Each corner of a cart's deck hatch needs something for the cover's screw to bite into. The corner is formed by the 10 mm thick edge of a support angle and, at right angles to it, the side of a hollow beam. Both have their tops at the height of the cover's underside. The beam's edge is rounded to 12 mm. In the battery's hatch, one of the cart's two, a hollow post ends 10 mm below that height in each corner.

The screw is an M10 x 20 countersunk one, flush in the 10 mm cover. Its axis is 30 mm from the angle's edge and 30 mm from the beam's side. The cover weighs 100 kg and is fitted by crane, and its holes must meet the threads although the frame has been welded. The part sees the screw's clamping force and, from above, 20 kPa. There are eight in a cart, so 480 a year.

A flat square plate, let into the corner, is enough. It is laser-cut from 10 mm S235, the thickness of the angle's edge, so it can lie flush on top and the cover still rests flat.

The side is 60 mm. That puts the screw, at 30 mm from both neighbours, exactly in the middle, and the plate can go in any way round. One full edge meets the angle for welding. The next one comes up to the beam only at its bottom, to 0.2 mm, because the beam's edge is rounded; above that it leaves a groove that is 12 mm wide at the top. Both seams are welded from above, since the posts bar the way from below, and are ground flush for the cover.

The 20 mm screw has 10 mm left below the cover, and the plate gives it that whole length of M10 thread: one diameter, enough to hold a cover down.

The hole is not cut by laser. Welding moves the corner, so the plate is drilled through the cover's own hole and tapped once it is in place.

CAD program (CadQuery, mm):

```python
"""Cover lug."""

import cadquery as cq

LEDGE_T = 10
COVER_LUG = 60  # a square plate in each corner of a hatch takes one of the cover's screws

result = (
    cq.Workplane("XY")
    .rect(COVER_LUG, COVER_LUG)
    .circle(10 / 2)
    .extrude(LEDGE_T)
)
```
